- A mower's cutting deck is raised by cranks, each with two parallel plates 42 mm apart on a common hub. Design the plate on the side away from the body wall.
- Datum: the hub's axis, with x to the rear and y up, deck raised.
- Hub: 36 mm spigot at (0, 0).
- Upper pin, 12 mm, at (0, 80), pushed by an actuator or pulled by a tie bar.
- Lower pin, 12 mm, at (208, 10), carrying the deck.
- Both pins pass through this plate and seat on its partner.
- Worst load: the actuator stalls at 3000 N against a deck jammed at the rear. The tie bar then pulls the rear crank's upper pin just outside this plate, so the plate takes 3.4 kN.
- The crank swings 38 degrees, slowly, among dust and clippings.
- One plate must suit all four cranks; 1200 a year.

The worst load of 3.4 kN on an 80 mm arm makes 272 N m at the hub. All of it acts in the plane of the plate, so flat 6 mm S355 cut by laser is enough, and a flat plate fits either side of the machine.

The outline is drawn as tangents round its holes: 30 mm radius at the hub, 19 mm at the upper pin and 16 mm at the lower one. The metal is therefore widest where the bending is greatest. Across the hub's hole the stress is about 272,000 / 2800 = 97 MPa, and the pin bears 3400 / (12 x 6) = 47 MPa. A 15 mm radius fills the crook between the arms.

The hub hole is 36.3 mm, for welding on the spigot. The pin holes are 12.3 mm and are masked from the powder coat, so the pins still pass. Nothing else in the machine fastens to the plate, so the upper arm ends at its pin, bounded by the tangents from the hub, and the plate weighs 0.62 kg. A spare eye beside that pin, of 30 mm radius round (-45, 98) with a 22 mm hole, would add about 0.2 kg, a third more, and widen the arm where the bending is least.

CAD program (build123d, mm):

```python
"""Inner crank plate."""

import math
from build123d import *

CRANK_T = 6
CRANK_UP = 80
CRANK_ARM = (208, 10)
HUB_SPIGOT = 36
PIN_HOLE = 12.3


def polar(radius, degrees):
    return radius * math.cos(math.radians(degrees)), radius * math.sin(math.radians(degrees))


def loop(circles):
    """The line of a belt round circles (u, v, radius), given anticlockwise."""
    pairs = list(zip(circles, circles[1:] + circles[:1]))
    normals = [math.degrees(math.atan2(b[1] - a[1], b[0] - a[0]) - math.acos((a[2] - b[2]) / math.dist(a[:2], b[:2]))) for a, b in pairs]
    on = lambda circle, angle: Vector(*circle[:2]) + Vector(*polar(circle[2], angle))
    edges = []
    for k, (a, b) in enumerate(pairs):
        wrap = (normals[k] - normals[k - 1]) % 360
        edges += [Edge.make_three_point_arc(on(a, normals[k - 1]), on(a, normals[k] - wrap / 2), on(a, normals[k])), Edge.make_line(on(a, normals[k]), on(b, normals[k]))]
    return Wire(edges)


def hull(circles):
    return Face(loop(circles))


def holes(spots, diameter):
    """Cuts round holes in the open sketch."""
    with Locations(*spots):
        Circle(diameter / 2, mode=Mode.SUBTRACT)


pin_hole = PIN_HOLE

with BuildPart() as plate:
    with BuildSketch() as flat:
        add(hull([(0, 0, 30), (*CRANK_ARM, 16)]))
        add(hull([(0, 0, 30), (0, CRANK_UP, 19)]))
        fillet(flat.vertices().sort_by_distance((27, 30, 0))[0], 15)
        holes([(0, 0)], HUB_SPIGOT + 0.3)
        holes([CRANK_ARM, (0, CRANK_UP)], pin_hole)
    extrude(amount=CRANK_T / 2, both=True)

result = plate.part
```
